- Fixed housing of a cam lock. Datum: door's front face on the axis, rearward positive; sizes in mm.
- Door: 0.7–1.5 sheet, 19.1 hole, side flats 16.0–16.6 apart. Cover its edge by 2.5. Panels of 4–7 take an M19 × 1 nut.
- Plug: 12.0 at −0.8, narrowing 0.5° a side; 14.1 head in front.
- Wafers 5.2 wide, +0.7 to +11.2, spring 1.1 out, up and down, to lock.
- Retaining plate, 0.8 thick at +13.8, springs 1.1 downward and turns with the plug; end play 0.3.
- Collar at +18.3: notch 2.7 deep outside radius 5.75, locked at 13–148° clockwise from top, seen from front; opens 90° clockwise.
- Clips 7 wide, 0.4 and 0.3 thick, seat 7.8 above and below; 1.6 holes at ±1.8, at +4.0 and +16.1. The upper loop dips to 6.7 behind +12.4. Their 2.5 wide tongues duck inward just behind the head.
- 3 N m; indoors; 200,000 yearly.

Flats, channels, grooves and a stop on one piece mean, at this volume, a zinc die casting, chrome plated, parted through the axis.

- **Outside:** 18.8 mm diameter, 15.8 mm over the flats, with a 26 mm head that covers the hole by 3.3 mm even off centre. The thread stands only on the corners, where the die halves can lift away from it. The first 2 mm stay plain as the door's seat.
- **Bore:** 0.2 mm larger than the plug, with the same taper, so a slide can draw out. Two 5.9 mm grooves receive the wafers. A ramp ends each groove; the lower one presses the retaining plate in until it snaps behind a lip.
- **Rear:** a 45° lug leaves 90° of the collar's notch.
- **Clips:** cast studs, 1.5 mm thick, are upset over them, so no rivets are needed.
- **Nut:** it does not pass the clips. The corners of the upper loop stand 9.5 mm from the axis, and the nut's bore has a radius of only 8.96 mm. Housings for panels of 4–7 mm are therefore left without clips. Their upper studs reach 9.01 mm as cast, and would still catch the nut; flattened to 0.6 mm high, they reach 8.82 mm and clear it by 0.14 mm. The model is set to the housing with clips; `staked, flattened = False, True` builds the one for the nut.

The wall between groove and clip channel is only 0.6 mm, and pierced where the tongues duck in.

The model, in CadQuery:

```python
"""Body."""

from math import cos, radians, sin, sqrt, tan
import cadquery as cq

DRAFT = 0.5
SLOPE = tan(radians(DRAFT))
HEAD_D, HEAD_T, HEAD_CROWN, RIM_R = 26, 3.1, 0.3, 0.8
MOUTH_D, MOUTH_R = 14.7, 0.2
THREAD_D, THREAD_PITCH, THREAD_L, THREAD_CHAMFER = 18.8, 1, 13, 0.7
THREAD_DEPTH, THREAD_ROOT_W = 0.55, 0.22
DOOR_SEAT_L, LEAD_IN = 2, 25  # where the door sits, the flats run out to the full diameter
FLATS, FLAT_H, FACET_ANGLE = 15.8, 7.8, 15
CHANNEL_W, CHANNEL_Y = 8, 7.8  # for the clips, above and below
RECESS_Z, RECESS_Y, RECESS_ANGLE = 12.4, 6.7, 14  # under the clip's loop
PORT_W, PORT_L = 3.2, 1.7  # the clips' tongues duck into these
NECK_D, BODY_L, EDGE_R = 15.7, 18, 0.3
SEAT_Z = -0.8  # floor of the counterbore
GROOVE_W, GROOVE_DEPTH, GROOVE_END = 5.9, 1.2, 11.7  # two locking grooves, each ending in a ramp
TRACK_FROM, TRACK_ARC = 240, 150  # the retainer's track
LUG_FROM = 193
LUG_ARC = 45
LUG_H = 2.7
LUG_R = 6.05
STUD_D, STUD_X, STUD_HEAD_D, STUD_HEAD_H = 1.5, 1.8, 2, 0.25  # studs for the clips
STUD_FLAT_H = 0.6  # bare studs, flattened to let the nut pass
PLUG_D, PLAY, END_PLAY = 12, 0.2, 0.3  # runs in grease
SLOT_T = 1
WAFER_T = 0.8
WAFER_R = 5.9
RETAINER_Z = 13.8
THROW = 1.1
CLIP_W = 7
STUD_HOLE_X = 1.4
CLIP_T, CLIP_Z = 0.4, 2.6
LOWER_T, LOWER_Z = 0.3, 17.5
KEYWAY_END = RETAINER_Z + SLOT_T / 2
CLIP_AT = cq.Plane(origin=(0, CHANNEL_Y, CLIP_Z), xDir=(0, 0, 1), normal=(0, 1, 0))
LOWER_AT = cq.Plane(origin=(0, -CHANNEL_Y, LOWER_Z), xDir=(0, 0, -1), normal=(0, -1, 0))


def plug_r(z):
    """The plug tapers with the draft of the bore."""
    return PLUG_D / 2 - (z - SEAT_Z) * SLOPE


def half_section(angle=0):
    """A plane through the axis, with x the radius and y along the axis."""
    a = radians(angle)
    return cq.Workplane(cq.Plane(origin=(0, 0, 0), xDir=(cos(a), sin(a), 0), normal=(sin(a), -cos(a), 0)))


def make_bore():
    """The bore and its locking grooves; the ramp at their end presses the retainer in as the plug is pushed home."""
    front, rear = plug_r(SEAT_Z), plug_r(GROOVE_END)
    grooves = (
        half_section()
        .polyline([(0, SEAT_Z), (front + GROOVE_DEPTH, SEAT_Z), (rear + GROOVE_DEPTH, GROOVE_END),
                   (rear, GROOVE_END + GROOVE_DEPTH), (0, GROOVE_END + GROOVE_DEPTH)])
        .close()
        .revolve(360, (0, 0), (0, 1))
    )
    width = cq.Workplane(origin=(0, 0, SEAT_Z)).rect(GROOVE_W, HEAD_D).extrude(BODY_L, taper=DRAFT)
    cone = (
        half_section()
        .polyline([(0, SEAT_Z), (plug_r(SEAT_Z) + PLAY / 2, SEAT_Z), (plug_r(BODY_L) + PLAY / 2, BODY_L), (0, BODY_L)])
        .close()
        .revolve(360, (0, 0), (0, 1))
    )
    return grooves.intersect(width).union(cone)


def flats_section(facet=0):
    """Between the two flats, which are drafted from the parting and may end in facets."""
    r, x, y = THREAD_D / 2, FLATS / 2 - FLAT_H / 2 * SLOPE, FLAT_H / 2
    if facet:
        top = x - (r - y) * tan(radians(facet))
        right = [(top, -r), (x, -y), (FLATS / 2, 0), (x, y), (top, r)]
    else:
        top = FLATS / 2 - r * SLOPE
        right = [(top, -r), (FLATS / 2, 0), (top, r)]
    return right + [(-px, -py) for px, py in right]


def make_barrel():
    """The threaded length of the body; the thread is cast, and stands only on the four corners."""
    r, cut = THREAD_D / 2, THREAD_DEPTH + 0.05
    faceted, full = flats_section(FACET_ANGLE), flats_section()

    helix = cq.Wire.makeHelix(THREAD_PITCH, THREAD_PITCH / 2, r)
    root, near, far = r - THREAD_DEPTH, THREAD_ROOT_W / 2, THREAD_ROOT_W / 2 + cut * tan(radians(30))
    half_turn = (
        half_section()
        .polyline([(root, -near), (root + cut, -far), (root + cut, far), (root, near)])
        .close()
        .sweep(cq.Workplane(obj=helix), isFrenet=True)
        .val()
    )

    envelope = (
        half_section()
        .polyline([(0, 0), (r, 0), (r, THREAD_L - THREAD_CHAMFER), (r - THREAD_CHAMFER, THREAD_L), (0, THREAD_L)])
        .close()
        .revolve(360, (0, 0), (0, 1))
    )
    channels = (
        cq.Workplane()
        .pushPoints([(0, -CHANNEL_Y - r), (0, CHANNEL_Y + r)])
        .rect(CHANNEL_W, THREAD_D)
        .extrude(THREAD_L)
    )
    thread = cq.Workplane().newObject([
        half_turn.moved(cq.Location((0, 0, k * THREAD_PITCH / 2), (0, 0, 1), 180 * k))
        for k in range(5, 2 * THREAD_L // THREAD_PITCH)
    ])
    return (
        cq.Workplane().polyline(faceted).close().extrude(THREAD_L)
        .union(cq.Workplane().polyline(full).close().extrude(DOOR_SEAT_L))
        .union(cq.Workplane(origin=(0, 0, DOOR_SEAT_L)).polyline(full).close().extrude(THREAD_PITCH, taper=LEAD_IN))
        .intersect(envelope)
        .cut(channels)
        .cut(thread)
    )


staked, flattened = True, False  # False, True for panels of 4 to 7, which take the nut and no clips

barrel, bore = make_barrel(), make_bore()

# crowned head, drafted in its counterbore and on its back
rim, mouth = cq.Vector(HEAD_D / 2, HEAD_CROWN - HEAD_T), cq.Vector(MOUTH_D / 2, -HEAD_T)
seat = cq.Vector(MOUTH_D / 2 - 0.05, SEAT_Z)
crown_r = ((rim.x - mouth.x) ** 2 + HEAD_CROWN ** 2) / (2 * HEAD_CROWN)
crown = mouth + cq.Vector(0, crown_r)

# centre of the rim's fillet, between the cylinder and the crown
rim_x = HEAD_D / 2 - RIM_R
rim_centre = cq.Vector(rim_x, crown.y - sqrt((crown_r - RIM_R) ** 2 - (rim_x - crown.x) ** 2))
rim_end = crown + (rim_centre - crown).normalized() * crown_r

# centre of the mouth's fillet, between the crown and the drafted wall
wall = (seat - mouth).normalized()
inset = cq.Vector(wall.y, -wall.x) * MOUTH_R
offset = mouth + inset - crown
along = offset.dot(wall)
rise = -along - sqrt(along ** 2 - offset.dot(offset) + (crown_r - MOUTH_R) ** 2)
mouth_end = mouth + wall * rise
mouth_start = crown + (mouth_end + inset - crown).normalized() * crown_r

head = (
    half_section()
    .moveTo(0, SEAT_Z)
    .lineTo(0, 0)
    .lineTo(THREAD_D / 2, 0)
    .lineTo(HEAD_D / 2, -0.1)
    .lineTo(HEAD_D / 2, rim_centre.y)
    .tangentArcPoint((rim_end.x, rim_end.y), relative=False)
    .tangentArcPoint((mouth_start.x, mouth_start.y), relative=False)
    .tangentArcPoint((mouth_end.x, mouth_end.y), relative=False)
    .lineTo(seat.x, seat.y)
    .close()
    .revolve(360, (0, 0), (0, 1))
)
neck = (
    cq.Workplane(origin=(0, 0, THREAD_L))
    .circle(NECK_D / 2)
    .extrude(BODY_L - THREAD_L)
    .edges(">Z")
    .fillet(EDGE_R)
)
body = head.union(barrel).union(neck)

# seat of the lower clip, and the recess for the upper one's loop
body = body.union(
    cq.Workplane(origin=(0, -CHANNEL_Y / 2, THREAD_L))
    .box(CLIP_W, CHANNEL_Y, LOWER_Z - THREAD_L, centered=(True, True, False))
)
floor = RECESS_Z + (CHANNEL_Y - RECESS_Y) / tan(radians(RECESS_ANGLE))
body = body.cut(
    cq.Workplane("YZ")
    .polyline([(CHANNEL_Y, RECESS_Z), (NECK_D, RECESS_Z), (NECK_D, BODY_L), (RECESS_Y, BODY_L), (RECESS_Y, floor)])
    .close()
    .polyline([(-NECK_D, THREAD_L), (-CHANNEL_Y, THREAD_L), (-CHANNEL_Y, BODY_L), (-NECK_D, BODY_L)])
    .close()
    .extrude(CHANNEL_W / 2, both=True)
)
body = body.cut(cq.Workplane().box(PORT_W, 2 * CHANNEL_Y, PORT_L, centered=(True, True, False)))
body = body.cut(bore)

# track of the retainer, behind a lip and open to the rear
inside, r, z = WAFER_R - THROW, plug_r(RETAINER_Z) + GROOVE_DEPTH, KEYWAY_END - WAFER_T - END_PLAY
body = body.cut(
    half_section(TRACK_FROM)
    .polyline([(inside, z), (r, z), (r + (BODY_L - z) * SLOPE, BODY_L), (inside, BODY_L)])
    .close()
    .revolve(TRACK_ARC, (0, 0), (0, 1))
)

# stop lug
lug_outer, lug_draft = NECK_D / 2 - EDGE_R, LUG_H / tan(radians(88.5))
body = body.union(
    half_section(LUG_FROM)
    .polyline([(LUG_R, BODY_L), (lug_outer, BODY_L),
               (lug_outer - lug_draft, BODY_L + LUG_H), (LUG_R + lug_draft, BODY_L + LUG_H)])
    .close()
    .revolve(LUG_ARC, (0, 0), (0, 1))
)

# two studs are staked over the root of each clip, on a mandrel; an offset punch reaches under the upper leaf
studs = [(STUD_HOLE_X, -STUD_X), (STUD_HOLE_X, STUD_X)]
for root, thickness in ((CLIP_AT, CLIP_T), (LOWER_AT, LOWER_T)):
    length, stud_r = thickness + STUD_HEAD_H * (1 if staked else (STUD_HEAD_D / STUD_D) ** 2), STUD_D / 2
    if flattened:
        length, stud_r = STUD_FLAT_H, stud_r * sqrt(length / STUD_FLAT_H)  # the metal spreads
    body = body.union(cq.Workplane(root).pushPoints(studs).circle(stud_r).extrude(length))
    if staked:
        body = body.union(
            cq.Workplane(root)
            .workplane(offset=thickness)
            .pushPoints(studs)
            .circle(STUD_HEAD_D / 2)
            .extrude(STUD_HEAD_H)
        )

result = body
```
